The moving head of a stone engraver has a sheet cover, and this is the main piece of its front. Heights count from the cover's lower edge, widths from its middle, and depths forward from the plane of its lower front. Two side sheets, 280 mm apart outside, have front edges 10 mm forward at 315 mm height, 58 mm at 712 mm and 18 mm at 1,490 mm. The roof's slanted sides run from 140 mm out at 1,490 mm to 98 mm out at 1,555 mm. Two recessed panels show through the front. One opens from 42 mm either side at 742 mm to 92 mm at 1,555 mm, the other from 28 mm at 675 mm to 115 mm at 315 mm. Spray and an occasional hand are the only loads; 240 a year.

The side sheets come to a peak at 712 mm, so the front has to break there too. One sheet with a single 10 degree fold across its full width follows both slopes: 3 degrees from upright above, 7 below. It is 1.5 mm DC01, cut by laser, folded, welded to its neighbours and powder coated.

The two openings are cut right out to the upper and lower ends. What remains is a waist 67 mm high between them, with two legs up and two down. The fold runs through that waist and stiffens it where the sheet is narrowest in height.

The top corners are cut to the roof's slant. There the upper legs taper to 6 mm between the opening and the corner, and they are floppy until welded. They need support on the way from the press brake to the welding jig. Once the recessed panels' walls are welded behind the edges, they are held along their whole length.

CAD program (FreeCAD, mm):

```python
"""Head mask. The ridged front, pinched to a waist between two valleys."""

import math
import FreeCAD as App
import Part
from FreeCAD import Vector

RIGHT, UP = Vector(1, 0, 0), Vector(0, 0, 1)
THIN = 1.5
BEND_R = {THIN: 2}
SHELL_H = 1555
SHELL_HALF = 140
KNEE, WAIST, WAIST_RISE, UPPER_SLOPE, LOWER_SLOPE = 315, 712, 60, 3, 7
CROWN_H = 65
CROWN_HALF = 98
UPPER_VALLEY, LOWER_VALLEY = [(42, 742), (92, SHELL_H)], [(28, 675), (115, KNEE)]  # half width and height of both ends


def cos(angle):
    return math.cos(math.radians(angle))


def tan(angle):
    return math.tan(math.radians(angle))


def symmetric(half):
    """An outline from its right half."""
    return [*half, *[(-u, v) for u, v in reversed(half)]]


def pad(corners, depth, plane):
    points = [plane.multVec(Vector(u, v, 0)) for u, v in corners]
    face = Part.Face(Part.makePolygon(points + points[:1]))
    return face.extrude(plane.Rotation.multVec(UP) * depth)


def setback(t, angle=90):
    """From the outer corner of a fold to where its flat ends."""
    return (BEND_R[t] + t) * tan(angle / 2)


def flange(plane, t, a, b, angle, shape):
    """Folds a flange on the left of the edge a to b of a sheet that lies on plane; a positive angle folds up.
    shape is its outline from the middle of the edge."""
    radius = BEND_R[t]
    a, b = plane.multVec(Vector(*a, 0)), plane.multVec(Vector(*b, 0))
    normal = plane.Rotation.multVec(UP)
    along, middle, half = (b - a).normalize(), (a + b) * 0.5, (b - a).Length / 2
    center = middle + normal * (t + radius if angle > 0 else -radius)
    edge = Part.Face(Part.makePolygon([a, b, b + normal * t, a + normal * t, a]))
    bend = edge.revolve(center, along * math.copysign(1, angle), abs(angle))
    turn = App.Placement(Vector(0, 0, 0), App.Rotation(along, angle), center)
    flat = turn * App.Placement(middle, App.Rotation(along, normal.cross(along), normal, "ZXY"))
    return bend.fuse(pad([(-half, 0), (half, 0), *shape], t, flat))


plane = App.Placement(Vector(0, -WAIST_RISE, WAIST), App.Rotation(RIGHT, 90 - UPPER_SLOPE))
plane = plane * App.Placement(Vector(0, 0, -THIN), App.Rotation())
back = setback(THIN, UPPER_SLOPE + LOWER_SLOPE)
above = [(u, (z - WAIST) / cos(UPPER_SLOPE)) for u, z in [(SHELL_HALF, SHELL_H - CROWN_H), (CROWN_HALF, SHELL_H), *UPPER_VALLEY[::-1]]]
below = [(u, (WAIST - z) / cos(LOWER_SLOPE) - back) for u, z in [(SHELL_HALF, KNEE), *LOWER_VALLEY[::-1]]]
part = pad(symmetric([(SHELL_HALF, back), *above]), THIN, plane)
part = part.fuse(flange(plane, THIN, (SHELL_HALF, back), (-SHELL_HALF, back), -UPPER_SLOPE - LOWER_SLOPE, symmetric(below)))

result = part.removeSplitter()
Part.show(result)
```
